- Fills the gap between an upright plate and the side of a small camera, damps vibration, and holds the tilt angle by friction.
- Datum: the tilt axis, where it meets the plate's inner face. The camera's side is 5.5 mm away.
- The camera is 19 mm high, centred on the axis, with an M2 thread in its side.
- An M2 x 10 screw comes through the 2.5 mm plate and must reach 2 mm into the camera.
- The spacer has to turn with the camera. Floor and ceiling are 17.5 mm from the axis.
- Before a camera is fitted, screw and spacer must stay on the plate.
- Two in each drone, so 2,000 a year. Used outdoors.

Grip and damping call for something soft, so the spacer is moulded in TPU, with 1° of draft on its sides.

The body is 5.7 mm thick for a 5.5 mm gap. The screw squeezes out the 0.2 mm, and that pressure gives the friction. How well it holds the angle in flight is still to be tested.

Lips about 2 mm thick at the root reach 2 mm over and under the camera, so that the two turn as one. Their inner faces open by 0.4 mm toward the camera to guide it in. The block is 8 mm wide and 23 mm high over the lips, so its corners swing about 12 mm from the axis, well inside the 17.5 mm available.

The bore is 1.7 mm. An M2 screw forms its own thread there and stays captive until the camera arrives.

The part in build123d (millimetres):

```python
"""Camera spacer. About the tilt axis, z, which points from the camera plate to the camera; y is up."""

from build123d import *

LEAD_IN = 0.4  # at the mouth of the bore, and at each lip's inner face
DRAFT = 1  # the TPU pieces are moulded, since the shop prints no TPU


def pair(x, y):
    """A place and its mirror image in the centre line."""
    return [(x, y), (-x, y)]


CAMERA_GAP = 30
CAMERA = 19  # micro FPV camera standard, 19 x 19, M2 in each side
SPACER_SQUEEZE = 0.2  # drawn so far into its plate
SPACER_T = (CAMERA_GAP - CAMERA) / 2 + SPACER_SQUEEZE
SPACER_W, SPACER_R = 8, 1
LIP_T, LIP_H = 2, 2  # over and under the camera, so that the spacer turns with it
SPACER_BORE = 1.7  # the screw forms its own thread, which keeps it captive until the camera is fitted


def from_below(places, z):
    return [Location((x, y, z), (180, 0, 0)) for x, y in places]


with BuildPart() as spacer:
    with BuildSketch():
        RectangleRounded(SPACER_W, CAMERA + 2 * LIP_T, SPACER_R)
    extrude(amount=SPACER_T + LIP_H, taper=DRAFT)
    with BuildSketch(Plane.YZ):  # the camera's seat; the lips open toward it
        Polygon(*pair(CAMERA / 2, SPACER_T), *pair(-CAMERA / 2 - LEAD_IN, SPACER_T + LIP_H), align=None)
    extrude(amount=SPACER_W, both=True, mode=Mode.SUBTRACT)
    with Locations(*from_below([(0, 0)], 0)):
        CounterSinkHole(SPACER_BORE / 2, SPACER_BORE / 2 + LEAD_IN, counter_sink_angle=90)

result = spacer.part
```
